Inside a gripper's beam, this part joins one jaw to its guides and drive.

Datum: the plane of the guide blocks' tops, at the middle of the four. x runs toward the beam's middle, z up.
- Blocks: 34 mm wide, at x ±55, z ±34, with M4 threads on a 26 mm square. Grease ports at x ±30, z ±34.
- Nut carrier, behind: M5 at x −2 and 16, z ±19; 6 mm dowels at x 9, z ±9; grease port at 0, 0.
- Jaw neck, in front: M8 screws at x ±19 and ±39, z 0; 6 mm dowels at x ±41, z −11.5. Grease arrives at x ±23, z 11, and at 0, 0.
- Buffers: met at x ±90, 7 mm in front.
- Switches: two, 21 mm apart along x, 53.5 mm up and 7 mm in front. Both see metal over 190 mm of travel, in which they pass from x −75 and −54 to 115 and 136.
- Room: 28 mm in front.
- Load: 1,600 N, 480 N m.
- Needed: 40 a year.

The slide passes 480 N m from the jaw to four guide blocks, 480 / 0.11 / 2 = 2.2 kN each. It is a 14 mm plate of 7075, milled from both faces.

The body is 150 × 105 mm. Noses 28 mm high run out to 90 mm at both ends and meet the buffers. The upper edge has to cover both switches over the travel, so it must be 190 + 21 = 211 mm long. A finger 14 mm high extends it on one side only, which saves widening the whole plate.

Two ribs, 3 mm high, stand beside one row of blocks. That row is pushed against them, and the other finds its own place, so the rails don't fight each other. All 16 block screws go in from the front, with sunk heads.

Grease runs through two drillings across the plate, at x ±30, directly over the blocks' ports. Plugs close their ends. O-ring seats in the front face seal the ways from the neck.

CAD program (FreeCAD, mm):

```python
"""Slide. x and z are the brief's; y runs to the back, and the plane of the guide blocks' tops is y = 34."""

import math
import FreeCAD as App
import Part
from FreeCAD import Vector

BACK = Vector(0, 1, 0)
FRONT = Vector(0, -1, 0)
PITCH = {3: 0.5, 4: 0.7, 5: 0.8, 6: 1, 8: 1.25, 10: 1.5}  # ISO 261 coarse
DOWEL_LEAD = 0.3
JAW_MAX = 384
CHANNEL_Y = -12
PROFILE_L = 954
RAIL_Z = 34
RAIL_Y = 62
BLOCK_W = 34
BLOCK_H = 28
BLOCK_HOLES = 26
BLOCK_X = 55
BLOCK_PORT = 25
SLIDE_L, SLIDE_H, SLIDE_Y0 = 150, 105, 20
SLIDE_Y1 = RAIL_Y - BLOCK_H
DATUM_L, DATUM_W, DATUM_H = 30, 6, 3  # the blocks of one rail lie against these ribs
FLAG_X, FLAG_H, FLAG_R = 136, 14, 6.5  # a finger makes the slide's upper edge longer than its stroke
BUFFER_STROKE = 3
NOSE_X, NOSE_H = PROFILE_L / 2 - BUFFER_STROKE - JAW_MAX, 28
NIPPLE_X = 23
GALLERY_X = BLOCK_X - BLOCK_PORT
GREASE_Z = 11
PORT_D = 3
PORT_SEAL, NECK_SEAL, CORD, SEAL_DEPTH = 4, 10, 1.5, 1.2  # O-rings, squeezed 20%
PORT_SEAT, NECK_SEAT = ((bore + 2 * CORD + 0.2, SEAL_DEPTH) for bore in (PORT_SEAL, NECK_SEAL))


class Holes:
    """Like holes. kind: drilled, reamed or tapped; into: the way the drill goes; head: a counterbore (d, depth);
    pilot: the depth of a tap drill that runs on as a passage."""

    def __init__(self, kind, d, depth, into, at, head=(), pilot=0):
        self.kind = kind
        self.d = d
        self.depth = depth
        self.into = into
        self.at = at
        self.head = head
        self.pilot = pilot

    @property
    def drill(self):
        return round(self.d - PITCH[self.d] + 0.001, 1)


def grid(xs, ys, zs):
    return [Vector(x, y, z) for x in xs for y in ys for z in zs]


def both(*sizes):
    return [way * size for size in sizes for way in (-1, 1)]


def at_y(holes, y):
    return [Vector(p.x, y, p.z) for p in holes.at]


SLIDE_T = SLIDE_Y1 - SLIDE_Y0
BLOCK_SCREWS = Holes("drilled", 4.5, SLIDE_T, BACK, grid([x + d for x in both(BLOCK_X) for d in both(BLOCK_HOLES / 2)], [SLIDE_Y0], [z + d for z in both(RAIL_Z) for d in both(BLOCK_HOLES / 2)]), head=(8, 6.5))
CARRIER_SCREWS = Holes("drilled", 5.5, SLIDE_T, BACK, grid([-2, 16], [SLIDE_Y0], both(19)), head=(10, 5.5))
CARRIER_DOWELS = Holes("reamed", 6, 8.5, BACK, grid([9], [SLIDE_Y1], both(9)))
NECK_SCREWS = Holes("drilled", 9, SLIDE_Y0 - CHANNEL_Y, BACK, grid(both(19, 39), [CHANNEL_Y], [0]), head=(14, 15))
NECK_TAPS = Holes("tapped", 8, SLIDE_T, BACK, at_y(NECK_SCREWS, SLIDE_Y0))
NECK_DOWELS = Holes("reamed", 6, 9, FRONT, grid(both(41), [SLIDE_Y0], [-11.5]))
SLIDE_DOWELS = Holes("reamed", 6, SLIDE_T, BACK, NECK_DOWELS.at + at_y(CARRIER_DOWELS, SLIDE_Y0))
GALLERY_PORTS = Holes("drilled", PORT_D, SLIDE_T / 2, BACK, grid(both(GALLERY_X), [SLIDE_Y0], [GREASE_Z]))
NECK_SEALS = grid(both((NIPPLE_X + GALLERY_X) / 2), [SLIDE_Y0], [GREASE_Z])  # each rings a way of the neck and its gallery's port
NUT_PORT = Holes("drilled", PORT_D, SLIDE_T, BACK, [Vector(0, SLIDE_Y0, 0)], head=PORT_SEAT)
GALLERIES = [Holes("tapped", 6, 8, Vector(0, 0, -way), grid(both(GALLERY_X), [SLIDE_Y0 + SLIDE_T / 2], [way * SLIDE_H / 2]), pilot=SLIDE_H / 2 + 1) for way in (-1, 1)]
BLOCK_PORTS = Holes("drilled", PORT_D, SLIDE_T / 2, FRONT, grid(both(GALLERY_X), [SLIDE_Y1], both(RAIL_Z)))


def rounded(corners, y):
    """The face at depth y of a right-angled outline, given as (x, z, corner radius)."""
    points = [Vector(x, y, z) for x, z, _ in corners]
    arcs = []
    for i, (_, _, r) in enumerate(corners):
        p = points[i]
        u = (points[i - 1] - p).normalize()
        v = (points[(i + 1) % len(points)] - p).normalize()
        arcs.append((p + u * r, p + (u + v) * (r * (1 - math.sqrt(0.5))), p + v * r))
    edges = []
    for i, (start, middle, end) in enumerate(arcs):
        edges.append(Part.LineSegment(arcs[i - 1][2], start).toShape())
        edges.append(Part.Arc(start, middle, end).toShape())
    return Part.Face(Part.Wire(edges))


def rod(d, length, point, way):
    return Part.makeCylinder(d / 2, length, point, way)


def drill(shape, *groups):
    for h in groups:
        r = h.d / 2
        for point in h.at:
            shape = shape.cut(rod(h.d, h.depth, point, h.into))
            if h.head:
                shape = shape.cut(rod(*h.head, point, h.into))
            if h.kind == "reamed":
                shape = shape.cut(Part.makeCone(r + DOWEL_LEAD, r, DOWEL_LEAD, point, h.into))
            if h.pilot:
                shape = shape.cut(rod(h.drill, h.pilot, point, h.into))
    return shape


x, z, nose, datum = SLIDE_L / 2, SLIDE_H / 2, NOSE_H / 2, RAIL_Z - BLOCK_W / 2
outline = [
    (-x, -z, 1.5),
    (x, -z, 1.5),
    (x, -nose, FLAG_R),
    (NOSE_X, -nose, 1.5),
    (NOSE_X, nose, 1.5),
    (x, nose, FLAG_R),
    (x, z - FLAG_H, FLAG_R),
    (FLAG_X, z - FLAG_H, 1.5),
    (FLAG_X, z, 1.5),
    (-x, z, 1.5),
    (-x, nose, FLAG_R),
    (-NOSE_X, nose, 1.5),
    (-NOSE_X, -nose, 1.5),
    (-x, -nose, FLAG_R),
]
part = rounded(outline, SLIDE_Y0).extrude(BACK * SLIDE_T)
for middle in both(BLOCK_X):
    part = part.fuse(Part.makeBox(DATUM_L, DATUM_H, DATUM_W, Vector(middle - DATUM_L / 2, SLIDE_Y1, datum - DATUM_W)))
part = part.removeSplitter()
for point in NECK_SEALS:
    part = part.cut(rod(*NECK_SEAT, point, BACK))
part = drill(part, BLOCK_SCREWS, CARRIER_SCREWS, NECK_TAPS, SLIDE_DOWELS, *GALLERIES, GALLERY_PORTS, BLOCK_PORTS, NUT_PORT)

result = part
Part.show(result)
```
